Each battery in a mobile robot is held at both ends, and the front holder must come off with one screw so that the battery slides out. The battery is 240 long, 160 wide and 108 high and weighs 8.5 kg. From its middle and underside, the end face is at 120 mm and the holding screw, M6, at 135 mm; the screw's seat is level with the underside. A foam pad 10 mm long and 3 mm thick, centred at 110, goes between holder and battery top and should be squeezed by 1 mm. If the robot hangs nose down from a hoist, one holder carries the whole battery, 83 N. The room is dry. Make 1,200 a year.

I fold a Z from 2.5 mm galvanised sheet, 40 mm wide. The zinc is already on it, so the piece needs no coating after the laser and two bends.

The upright stands 0.5 mm off the battery's end. The lip's underside is 110 mm up, which is the battery's 108 plus a 3 mm pad squeezed by 1, and it reaches 16 mm inward to cover the whole pad. The foot runs out to 145 mm, with a 6.6 mm hole at 135. An M6 head there stays 4.5 mm clear of the bend.

Hanging nose down, the battery leans on the upright. Taken at mid-height, 83 N gives 83 x 54 / (40 x 2.5² / 6) = 108 MPa at the foot. In 1.5 mm sheet it would be about 300 MPa, and the strap would stay bent.

The model, in CadQuery:

```python
"""Battery strap. Holds one end of a battery down. With the front one off, the battery slides out from under the rear one."""

import cadquery as cq

CLEARANCE = {3: 3.4, 4: 4.5, 5: 5.5, 6: 6.6, 8: 9}  # ISO 273 medium
BATTERY = (240, 160, 108)
TRAY_PLAY = 0.5
STRAP_T, STRAP_W, STRAP_FOOT, STRAP_LIP, STRAP_SCREW = 2.5, 40, 25, 16, 135
PAD_T = 3
PAD_SQUEEZE = 1
STRAP_HALF, STRAP_H = BATTERY[0] / 2 + TRAY_PLAY, BATTERY[2] + PAD_T - PAD_SQUEEZE

half, high = STRAP_HALF, STRAP_H
foot = BATTERY[0] / 2 + STRAP_FOOT
side_view = [
    (half - STRAP_LIP, high),
    (half, high),
    (half, 0),
    (foot, 0),
    (foot, STRAP_T),
    (half + STRAP_T, STRAP_T),
    (half + STRAP_T, high + STRAP_T),
    (half - STRAP_LIP, high + STRAP_T),
]
strap = cq.Workplane("XZ").polyline(side_view).close().extrude(STRAP_W / 2, both=True)
for x, z, r in ((half, high, STRAP_T), (half + STRAP_T, high + STRAP_T, 2 * STRAP_T), (half + STRAP_T, STRAP_T, STRAP_T), (half, 0, 2 * STRAP_T)):
    strap = strap.edges("|Y").edges(cq.selectors.NearestToPointSelector((x, 0, z))).fillet(r)

screw_hole = cq.Workplane("XY").moveTo(STRAP_SCREW, 0).circle(CLEARANCE[6] / 2).extrude(STRAP_T)
result = strap.cut(screw_hole)
```
